This bar pushes the disposable tips off a pipette's 16 fittings, which stand in a row at 4.5 mm pitch. Heights are from the fittings' lower ends.

Tip collars, Ø4, snap over a Ø3.3 ridge at 6.5 mm and are free below it. Each may resist with 2.5 N, 40 N together, but the drive is sized for 30 N.

Two levers press down at mid-row, starting 41.4 mm up, and travel 6.0 mm. The plates between have Ø2.7 holes for them to act through, 4.55 mm either side of the centreline, from 25.5 to 35 mm up. Two sprung rods lift the bar against a keel 5.8 mm wide, underside at 14 mm. The rods stand 6 mm beyond the end fittings; their Ø2.22 tips reach from 16.8 down to 10.5 mm.

The opening in the sole is 10.6 × 85.9 mm, widened to 12.5 mm at mid-row. Expect wiping with 70% ethanol. Quantity: 3,000 a year.

Starting all tips together would take 40 N, so the underside is stepped. Its levels are 8.7, 9.2, 9.7 and 10.2 mm, four tips to each. The outermost start first, two at either end, which keeps the load balanced about the middle. The last group ends at 10.2 − 6.0 = 4.2 mm, 2.3 mm below the ridge. The Ø3.6 holes clear the ridge by 0.15 mm and catch the collar by 0.2 mm a side.

The bar is a channel astride the keel, with 0.5 mm of air each side, and 0.26 mm at mid-row, where the pushers stand into the channel. Pushed at mid-row, it bends under at most 20 N × 18 mm = 360 N mm from the tips. Its 1.5 mm walls alone, 8.5 mm high, hold that at 360 / 36 = 10 MPa.

It is moulded in glass-filled polypropylene, which bears ethanol, in one piece with two tall pushers. These are Ø2.2 at the top and widen by 0.6° a side for release, yet still pass the Ø2.7 holes. The rod sockets are drilled Ø2.2 without taper, so that the rods grip along their length.

The part in CadQuery (millimetres):

```python
"""Stripper. A channel astride the keel, pushed at its middle and guided at both ends. Its stepped underside starts four tips at a time."""

from math import radians, tan
import cadquery as cq

DRAFT = 0.6  # degrees, on ribs, bosses and pockets
CHANNELS, PITCH = 16, 4.5
FITTINGS = [(0, i * PITCH) for i in range(CHANNELS)]
ROW_MID = (CHANNELS - 1) * PITCH / 2
RIDGE_D = 3.3
KEEL_Z = 14
KEEL_W = 5.8
STRIPPER_Z, STRIPPER_W, STRIPPER_STEP, RAIL_W, RAIL_Z = 8.7, 7, 0.5, 10, (10.5, 19)
RODS = [(0, -6), (0, 2 * ROW_MID + 6)]
ROD_BOSS_D = 5
ROD_SOCKET_D = 2.2
ROD_TIP = 6.3
ROD_Z, RAIL_Y = RAIL_Z[0] + ROD_TIP, (RODS[0][1] - 2.8, RODS[1][1] + 2.8)
PUSHERS = [(4.55, ROW_MID), (-4.55, ROW_MID)]
PUSHER_D = 2.2
LOBE_R = 2
PIVOT_Z = 43.4


def about(middle, size):
    return middle - size / 2, middle + size / 2


def pillar(x, y, z):
    """An upright bar or slot that narrows from z[0] to z[1]."""
    return (
        cq.Workplane("XY", origin=(sum(x) / 2, sum(y) / 2, z[0]))
        .workplane(invert=z[1] < z[0])
        .rect(x[1] - x[0], y[1] - y[0])
        .extrude(abs(z[1] - z[0]), taper=DRAFT)
    )


def posts(points, z, d, length, way=(0, 0, 1), draft=-DRAFT):
    """Round posts or holes that narrow along their way (widen, with a positive draft)."""
    post = cq.Solid.makeCone(
        d / 2, d / 2 + length * tan(radians(draft)), length, cq.Vector(0, 0, 0), cq.Vector(*way)
    )
    return (
        cq.Workplane("XY", origin=(0, 0, z))
        .pushPoints(points)
        .eachpoint(lambda loc: post.moved(loc), True)
    )


low, top = RAIL_Z
bar = (
    cq.Workplane("XY", origin=(0, ROW_MID, STRIPPER_Z))
    .slot2D(2 * ROW_MID + STRIPPER_W, STRIPPER_W, 90)
    .extrude(low - STRIPPER_Z)
)
for k in (1, 2, 3):
    bar = bar.cut(
        cq.Workplane("XY", origin=(0, ROW_MID, STRIPPER_Z))
        .box(RAIL_W, (CHANNELS - 4 * k) * PITCH, k * STRIPPER_STEP, centered=(True, True, False))
    )
sockets = cq.Workplane("XY", origin=(0, 0, low)).pushPoints(RODS).circle(ROD_SOCKET_D / 2).extrude(ROD_TIP)

result = (
    bar.union(pillar(about(0, RAIL_W), RAIL_Y, RAIL_Z))
    .cut(pillar(about(0, KEEL_W + 1.1), (RAIL_Y[0] - 1, RAIL_Y[1] + 1), (top, KEEL_Z)))
    .union(posts(RODS, KEEL_Z, ROD_BOSS_D, ROD_Z - KEEL_Z))
    .union(posts(PUSHERS, PIVOT_Z - LOBE_R, PUSHER_D, PIVOT_Z - LOBE_R - low, (0, 0, -1), DRAFT))
    .cut(posts(FITTINGS, STRIPPER_Z, RIDGE_D + 0.3, KEEL_Z - STRIPPER_Z, draft=DRAFT))
    .cut(sockets)
)
```
